This is the left wall of a tall indoor drawer cabinet; 20,000 are needed a year. Measure x inward from its outer face, y from mid-depth (front negative) and z from the floor. It carries six 0.8 mm channel guides that end at y ±190, undersides at z 129.8 and every 102 mm above, with 27 N at each front end; two 0.8 mm shelves, whose tabs slide rearward along the plane x 14.5 at y ±192, z 674 and 878, with 15 N a tab; and a cap whose 0.6 mm lips slide rearward on the plane z 1073, its front flange's inner face at y -203.5. The back is screwed on at x 8, y 203, z 45, 360, 674, 878, 1040 and 1062. The screw at z 1040 also holds a nylon wall strap, rated at 300 N, which keeps the cabinet from tipping under a child's weight on a drawer. Base rails, tops at z 34, are screwed on at x 8, y ±150 and ±164. Keep x beyond 14.5 clear for drawers.

One sheet of 0.6 mm DC01 can be wall and posts at once. Folding front and rear edges twice gives hollow posts 14.5 mm wide and 20 mm deep, which stiffen a wall over a metre tall and save separate uprights.

The posts' inner faces get slits 7.5 mm deep and 1.2 mm high, so each guide's end rests on the post. Lanced hooks on the same faces take the shelf tabs, with 0.4 mm of play for the coat. Four more hooks on the top flange hold the cap, three of them towards the front. The front post runs 12 mm up inside the cap; the rear one stops at z 1073 so that the cap can slide over it.

Extruded collars give the tapping screws more thread than 0.6 mm would. The posts' inner faces stand on the rails. A progressive die does all but the top and bottom flanges, which follow on the brake between 1.5 mm reliefs.

The part in CadQuery (millimetres):

```python
"""Side panel. The left side; its outer face is x = 0."""

from math import radians, tan
import cadquery as cq

WIDTH, DEPTH, HEIGHT = 280, 410, 1095
FLOOR_GAP = 32
PANEL_T = 0.6
STIFF_T = 0.8
RAIL_T = 2
BEND_R, RAIL_R = 0.8, 1.5  # inside radii of the bends
RELIEF_W, RELIEF_D = 1.5, 0.5  # a relief's width, and its reach past the bend
FIT = 0.5  # between two panels: room for the coat and the scatter of the bends
COLLAR_D, COLLAR_H = 2.7, 0.9  # the extruded hole that a tapping screw ST3.5 threads
HOOK_W = 6
HOOK_L = 10
HOOK_PLAY = 0.4  # under a hook, mostly filled by the coat
CAP_H = 22
CAP_Z = HEIGHT - CAP_H
CASE_X = WIDTH / 2 - PANEL_T - FIT
CASE_Y = DEPTH / 2 - 2  # the cap's front and the back's screws make up the depth
POST_W = 14.5
POST_D = 20
POST_TOP = CAP_Z + 12  # of the front post, inside the cap
BAY_Y = CASE_Y - POST_D
FLANGE_X = CASE_X - 8  # screws and hooks on the sides' flanges and rear posts
CAP_HOOK_YS = (-155, -130, -105, 140)
EDGE_H = 20  # front edge of shelves and base rail
RAIL_TOP, SIDE_Z = FLOOR_GAP + EDGE_H, FLOOR_GAP + RAIL_T
RAIL_SCREW_YS = (150, 164)
SHELF_ZS = (684, 888)
SHELF_HOOK_Y = CASE_Y - 11
SHELF_FIX_ZS = tuple(z - EDGE_H / 2 for z in SHELF_ZS)
HOOK_ROOTS = [s * SHELF_HOOK_Y + HOOK_L / 2 for s in (-1, 1)]
STRAP_Z = 1040
POST_SCREW_ZS = (45, 360, *SHELF_FIX_ZS, 1062)
DRAWERS, PITCH = 6, 102
FRONT_H = 99
FRONT_D = 10
FRONT_ZS = [RAIL_TOP + PITCH * (i + 0.5) for i in range(DRAWERS)]
RUNNER_Z = 76
TRAY_DROP = FRONT_H / 2 - PANEL_T - FIT  # from the pull down to the underside
BUFFER_GIVE = 3
GUIDE_Y = CASE_Y - FRONT_D - BUFFER_GIVE
GUIDE_ZS = [z - TRAY_DROP + RUNNER_Z - STIFF_T for z in FRONT_ZS]
SLIT_W, SLIT_Y = 1.2, GUIDE_Y + FIT  # in the posts, where the running flanges rest


def corner(t):
    """How far a relief reaches from the outside of a bend."""
    return t + BEND_R + RELIEF_D


def hook_rise(t):
    """How far a hook steps out of a side panel to take a sheet of this thickness."""
    return PANEL_T + t + HOOK_PLAY


EAR_Y = CASE_Y - RAIL_T - RAIL_R - RELIEF_D
ON_BASE = (True, True, False)
INWARD = (False, True, False)  # on its base, from x = 0 into the case
UP = (0, 0, 1)
RIGHT = (1, 0, 0)
FORWARD = (0, -1, 0)


def block(at, size, centered=ON_BASE):
    return cq.Workplane("XY", origin=at).box(*size, centered=centered)


def add_collars(body, plane, points):
    spots = plane.pushPoints(points)
    rims = spots.circle((COLLAR_D + PANEL_T) / 2).extrude(COLLAR_H)
    holes = spots.circle(COLLAR_D / 2).extrude(COLLAR_H + PANEL_T, both=True)
    return body.union(rims).cut(holes)


def add_hooks(body, t, planes):
    """For a sheet of this thickness; each root is at a plane's origin, and the hook points along its x."""
    rise, setback = hook_rise(t), tan(radians(45 / 2))
    root, tip = setback * PANEL_T / 2, HOOK_L - setback * rise
    near = cq.selectors.NearestToPointSelector
    tab = (
        cq.Workplane("XZ")
        .polyline([
            (-1, -PANEL_T),
            (root, -PANEL_T),
            (root + rise, rise - PANEL_T),
            (tip, rise - PANEL_T),
            (tip, rise),
            (rise - root, rise),
            (-root, 0),
            (-1, 0),
        ])
        .close()
        .extrude(HOOK_W / 2, both=True)
        .edges(near((root, 0, -PANEL_T)) + near((rise - root, 0, rise)))
        .fillet(PANEL_T * 1.5)
        .edges(near((-root, 0, 0)) + near((root + rise, 0, rise - PANEL_T)))
        .fillet(PANEL_T / 2)
    )
    slot = block((0, 0, -PANEL_T), (HOOK_L, HOOK_W, PANEL_T), INWARD)
    for plane in planes:
        body = body.cut(slot.val().moved(plane.location))
        body = body.union(tab.val().moved(plane.location))
    return body


# the web and its two posts
post_h = POST_TOP - FLOOR_GAP
side = (
    block((0, 0, FLOOR_GAP), (POST_W, 2 * CASE_Y, post_h), INWARD)
    .edges("|Z")
    .fillet(BEND_R + PANEL_T)
)
inside = (
    block((PANEL_T, 0, FLOOR_GAP), (POST_W - 2 * PANEL_T, 2 * (CASE_Y - PANEL_T), post_h), INWARD)
    .edges("|Z")
    .fillet(BEND_R)
)
side = side.cut(inside).cut(block((POST_W, 0, FLOOR_GAP), (POST_W, 2 * BAY_Y, post_h)))

# the cap slides over the rear post, and the posts' returns stand on the rails
side = side.cut(block((0, BAY_Y, CAP_Z), (2 * POST_W, 2 * POST_D, CAP_H)))
side = side.cut(block((POST_W, 0, SIDE_Z - RAIL_T), (POST_W, 2 * (EAR_Y + FIT), RAIL_T)))

# top and bottom flanges between the posts
side = side.cut(block((0, 0, CAP_Z - corner(PANEL_T)), (POST_W, 2 * BAY_Y, CAP_H)))
side = side.cut(block((0, 0, SIDE_Z + corner(PANEL_T) - EDGE_H), (POST_W, 2 * BAY_Y, EDGE_H)))
flange_l, flange_h = 2 * (BAY_Y - RELIEF_W), CAP_Z - SIDE_Z
flanges = (
    block((0, 0, SIDE_Z), (POST_W, flange_l, flange_h), INWARD)
    .edges("|Y and <X")
    .fillet(BEND_R + PANEL_T)
)
between = (
    block((PANEL_T, 0, SIDE_Z + PANEL_T), (POST_W, flange_l, flange_h - 2 * PANEL_T), INWARD)
    .edges("|Y and <X")
    .fillet(BEND_R)
)
side = side.union(flanges.cut(between))

# slits for the guides, collars for the screws, hooks for shelves and cap
for z in GUIDE_ZS:
    side = side.cut(block((POST_W, 0, z), (POST_W, 2 * SLIT_Y, SLIT_W)))
x = CASE_X - FLANGE_X
side = add_collars(
    side,
    cq.Workplane("XY", origin=(0, 0, SIDE_Z + PANEL_T)),
    [(x, s * y) for s in (-1, 1) for y in RAIL_SCREW_YS],
)
side = add_collars(
    side,
    cq.Workplane("XZ", origin=(0, CASE_Y - PANEL_T, 0)),
    [(x, z) for z in (*POST_SCREW_ZS, STRAP_Z)],
)
side = add_hooks(
    side,
    STIFF_T,
    [cq.Plane((POST_W, y, z), FORWARD, RIGHT) for y in HOOK_ROOTS for z in SHELF_FIX_ZS],
)
side = add_hooks(
    side,
    PANEL_T,
    [cq.Plane((x, y + HOOK_L / 2, CAP_Z), FORWARD, UP) for y in CAP_HOOK_YS],
)

result = side
```
